The running surface of a castor wheel, for smooth indoor floors.

All sizes from the wheel's axis and middle plane:
- it surrounds a polypropylene core, which has a barrel of radius 13.5 mm; two rings of radius 20 mm, 2 mm thick, at 3.3 mm either side of the middle; and side flanges of radius 17.3 mm, from 7.9 to 10.5 mm out. Two cross ribs join the flanges;
- the finished wheel is 50 mm across;
- fork legs stand 15 mm to either side.

It must bear:
- 600 N standing, and 400 N rolling at walking speed;
- a brake shoe with four steel dimples, 1.2 mm across at their tips, pressing with 170 N in all. A pull of 80 N on the wheel should then hold.

It may not peel off or turn on the core. Cost matters more than long wear. 500,000 a year.

Glue or a primer would add a step to every wheel, so the tread must bond as it is moulded. A thermoplastic rubber of the TPE-S kind on a polypropylene base fuses to this core. Polyurethane wears better, but doesn't bond to it.

The core is laid in the mould, and the rubber fills every groove between its rings, flanges and cross ribs. These key it against turning.

I take a hard grade, 95 Shore A: it bears the load with little squash, and the brake's dimples sink in only slightly. At a friction of 0.6, their 170 N hold about 100 N on a new tread. Wear will lower that, so it needs testing.

Over the core's rings the rubber is 5 mm thick. It is 22 mm wide, 4 mm clear of each leg. The running face is slightly crowned, falling 0.8 mm towards rounded shoulders. At the sides it starts flush with the core's flanges. The mould parts on the middle plane.

The part in CadQuery (millimetres):

```python
"""Tread."""

from math import radians, sin, tan
import cadquery as cq


def slope(angle):
    return tan(radians(angle))


WHEEL_R = 25
CORE_R, RECESS_EDGE = 17.3, 15
TREAD_HALF, CORE_HALF, HUB_HALF = 11, 10.5, 10
BEARING_W = 7
RING_EDGE = 0.3
SEAT_D, SEAT_DRAFT, SEAT_LEAD, SHOULDER_D = 21.8, 0.5, 0.4, 19.5  # used as moulded, 0.2 to 0.3 tight
BEAD_D, BEARING_OUT = 21.4, 9.4  # a bead in each seat's mouth snaps over the bearing's edge
BARREL_R, FLANGE_T, RIB_R, RIB_T, RIB_Z, KEY_T, DRAFT = 13.5, 2.6, 20, 2, 3.3, 2, 2  # under the tread
TREAD_SIDE = [(18.4, CORE_HALF, 0.4), (19.4, 9.8, 1), (21, TREAD_HALF, 2), (24.2, TREAD_HALF, 2.5),
              (WHEEL_R, 3, 30)]  # radius, half width, corner radius


def rounded(corners):
    """A closed line through corners (u, v, radius)."""
    points = [cq.Vector(u, v) for u, v, _ in corners]
    line = cq.Workplane("XZ")
    for i, (corner, (_, _, radius)) in enumerate(zip(points, corners)):
        back = (points[i - 1] - corner).normalized()
        ahead = (points[(i + 1) % len(points)] - corner).normalized()
        half_angle = back.getAngle(ahead) / 2
        reach = radius / tan(half_angle)
        start = corner + back * reach
        line = line.lineTo(start.x, start.y) if i else line.moveTo(start.x, start.y)
        if radius:
            middle = corner + (back + ahead).normalized() * (radius / sin(half_angle) - radius)
            end = corner + ahead * reach
            line = line.threePointArc((middle.x, middle.y), (end.x, end.y))
    return line.close()


def both_sides(half):
    """The outline made of half an outline and its mirror image about the u axis."""
    return rounded(half + [(u, -v, radius) for u, v, radius in half[::-1] if v])


def turned(section):
    return section.revolve(360, (0, 0, 0), (0, 1, 0))


def make_wheel_core():
    groove, seat = CORE_HALF - FLANGE_T, BEARING_OUT - BEARING_W
    rib_root = RIB_T / 2 + (RIB_R - BARREL_R) * slope(DRAFT)
    half = [(BARREL_R, RIB_Z - rib_root, 0.8), (RIB_R, RIB_Z - RIB_T / 2, 0.5), (RIB_R, RIB_Z + RIB_T / 2, 0.5), (BARREL_R, RIB_Z + rib_root, 0.8),
            (BARREL_R, groove - (CORE_R - BARREL_R) * slope(DRAFT), 0.8), (CORE_R, groove, 0), (CORE_R, CORE_HALF, 0),
            (RECESS_EDGE + CORE_HALF - HUB_HALF, CORE_HALF, 0), (RECESS_EDGE, HUB_HALF, 0), (BEAD_D / 2 + SEAT_LEAD, HUB_HALF, 0),
            (BEAD_D / 2, BEARING_OUT, 0), (SEAT_D / 2, BEARING_OUT - RING_EDGE, 0), (SEAT_D / 2 - BEARING_W * slope(SEAT_DRAFT), seat, RING_EDGE), (SHOULDER_D / 2, seat, 0), (SHOULDER_D / 2 - seat * slope(DRAFT), 0, 0)]
    # two cross ribs key the tread
    keys = (
        cq.Workplane("XY")
        .circle(CORE_R)
        .circle(BARREL_R - 1)
        .extrude(groove, both=True)
        .intersect(cq.Workplane("XY").box(KEY_T, 2 * RIB_R, 2 * CORE_HALF))
    )
    return turned(both_sides(half)).union(keys)


def tread_body():
    flange = CORE_HALF - FLANGE_T / 2
    half = [(BARREL_R, flange, 0), (CORE_R, flange, 0), (CORE_R, CORE_HALF, 0), *TREAD_SIDE]
    return turned(both_sides(half))


result = tread_body().cut(make_wheel_core())
```
